- Carries a 1 kg bench instrument and keeps it from sliding.
- Four on each unit, 12,000 a year.
- Datum: bench level. The underside of the unit's steel base lies 12.5 above it, as air is drawn in there.
- The base has an M3 nut over each foot. An M3 x 6 screw, head 5.6 across and 2.4 high, with a 7 mm washer, comes from below.
- Load: weight plus a 5 N push on a key, 15 N in all. On an uneven bench two feet may carry it, so 7.5 N each.
- The screw must never touch the bench.
- Water and 70% ethanol on the bench.

EPDM grips the bench and stands water and ethanol. The foot is a cone, 17 mm across at the base and 15 mm at the sole, so it leaves its compression mould easily.

A recess from below, 8 mm wide at its floor, takes screw and washer. It leaves a 3 mm web, which the screw squeezes by 0.4 mm, and that keeps the joint tight. The head then ends 7 mm above the bench. The short screw would not reach the nut through a solid foot.

The sole is a ring from 8.6 to about 13 mm across, 75 mm² in area. At 7.5 N it carries 0.1 MPa, which rubber bears without marked flattening.

CAD program (build123d, mm):

```python
"""Foot."""

from build123d import *

M3_CLEAR = 3.4
FOOT_D, FOOT_TIP_D = 17, 15
FOOT_WEB = 3
FOOT_BORE_D = 8
BASE_Z = 12.5
ON_FLOOR = (Align.CENTER, Align.CENTER, Align.MIN)

with BuildPart() as p:
    Cone(FOOT_TIP_D / 2, FOOT_D / 2, BASE_Z, align=ON_FLOOR)
    fillet(edges().sort_by(Axis.Z)[0], 1)
    Cone(FOOT_BORE_D / 2 + 0.3, FOOT_BORE_D / 2, BASE_Z - FOOT_WEB, align=ON_FLOOR, mode=Mode.SUBTRACT)
    Hole(M3_CLEAR / 2)

result = p.part
```
